Needed: a stand for the servo controller in the open back of a robot head. Datum: midway between its two fixing holes, on top of a 3 mm deck; x forward, z up, in mm.

- Deck holes: 3.4, at 25 to each side, for 2.9 × 9.5 self-tapping screws from below.
- Board: 74 wide, 56 high, 1.6 thick, upright across the head. Its front face is at x = −5.9, its middle at z = 31.
- Board holes: 67 × 49 apart, for 2.2 × 6.5 self-tapping screws from behind.
- Solder pins stand 1.4 out of the front face, and small fuses sit there too.
- Servo plugs are pushed on from behind with up to 20 N, the upper row at z = 52.5.
- Must not conduct.
- Yearly need: 6.

Pushing on plugs loads this stand far more than the board's weight does. 20 N at the upper row bends its upright by 20 × 43 = 860 N·mm just above the foot. An upright 14 mm wide and 5 mm thick sees 860 / (14 × 5² / 6) = 15 MPa, which sintered nylon bears. The upper crossbar is worked harder. The row's outermost plug is 27 mm to the left, so that up to 17 of its 20 N reach the bar's end, 26.5 mm out from the upright. The bar, 6 mm high and 4 mm thick, sees up to 17 × 26.5 / (6 × 4² / 6) = 28 MPa. The nylon bears that too, as it breaks at about 45 MPa.

Nylon also insulates, and takes self-tapping screws without inserts. Printing makes foot, upright and bosses in one piece with no tool, which suits six a year.

The shape is an I. The foot, 60 mm long and 9.5 mm high, has two 2.3 mm holes for the deck screws. Two crossbars, 6 mm high, reach out to the board's holes. Four bosses, 5.6 mm across, hold the board 4.4 mm off these bars and 2.4 mm off the foot, so the solder pins touch nothing and air reaches the fuses. Their 1.7 mm holes are 6.5 mm deep, more than the 4.9 mm that the screws use. The part lies flat in the printer.

CAD program (FreeCAD, mm):

```python
"""Board holder. The origin lies 28.5 mm in front of the brief's datum and 84 mm below it; the axes point the same way."""

import FreeCAD as App
import Part
from FreeCAD import Vector

SIDES = {1: "left", -1: "right"}
X = Vector(1, 0, 0)
Z = Vector(0, 0, 1)
PIVOT_Z = 62
BLOCK_TOP = 19
DECK_T = 3
DECK_Z = PIVOT_Z + BLOCK_TOP
DECK_TOP = DECK_Z + DECK_T
HOLDER_SCREW = (-28.5, 25)
BOARD_X = -34.4
BOARD_Z = 115
BOARD_HOLES = (67, 49)


def block(xs, ys, zs):
    return Part.makeBox(max(xs) - min(xs), max(ys) - min(ys), max(zs) - min(zs),
                        Vector(min(xs), min(ys), min(zs)))


def cylinder(at, way, d, length):
    return Part.makeCylinder(d / 2, length, Vector(*at), way)


def arm(width, z, radius, start, end):
    """A bar with round ends along y, from start to end in x."""
    y = width / 2
    bottom_left = Vector(start, -y, z - radius)
    bottom_right = Vector(start, y, z - radius)
    top_right = Vector(start, y, z + radius)
    top_left = Vector(start, -y, z + radius)
    outline = Part.Wire([
        Part.LineSegment(bottom_left, bottom_right).toShape(),
        Part.Arc(bottom_right, Vector(start, y + radius, z), top_right).toShape(),
        Part.LineSegment(top_right, top_left).toShape(),
        Part.Arc(top_left, Vector(start, -y - radius, z), bottom_left).toShape(),
    ])
    return Part.Face(outline).extrude(X * (end - start))


def corners(width, height, x=0, y=0):
    return [(x + a * width / 2, y + b * height / 2) for a in SIDES for b in SIDES]


x, y = HOLDER_SCREW
low, high = BOARD_Z - BOARD_HOLES[1] / 2, BOARD_Z + BOARD_HOLES[1] / 2
holder = block((x - 3.5, x + 3.5), (-y - 5, y + 5), (DECK_TOP, low + 3))
bars = [block((x - 1.5, x + 3.5), (-7, 7), (DECK_TOP, high))]
for z in (low, high):
    bars.append(arm(BOARD_HOLES[0], z, 3, x - 1.5, x + 2.5))
bosses = []
bores = []
for across, z in corners(*BOARD_HOLES, y=BOARD_Z):
    bosses.append(cylinder((BOARD_X, across, z), X, 5.6, x - BOARD_X))
    bores.append(cylinder((BOARD_X, across, z), X, 1.7, 6.5))
for side in SIDES:
    bores.append(cylinder((x, side * y, DECK_TOP), Z, 2.3, low + 3 - DECK_TOP))

holder = holder.multiFuse(bars + bosses).removeSplitter()
result = holder.cut(Part.makeCompound(bores))
Part.show(result)
```
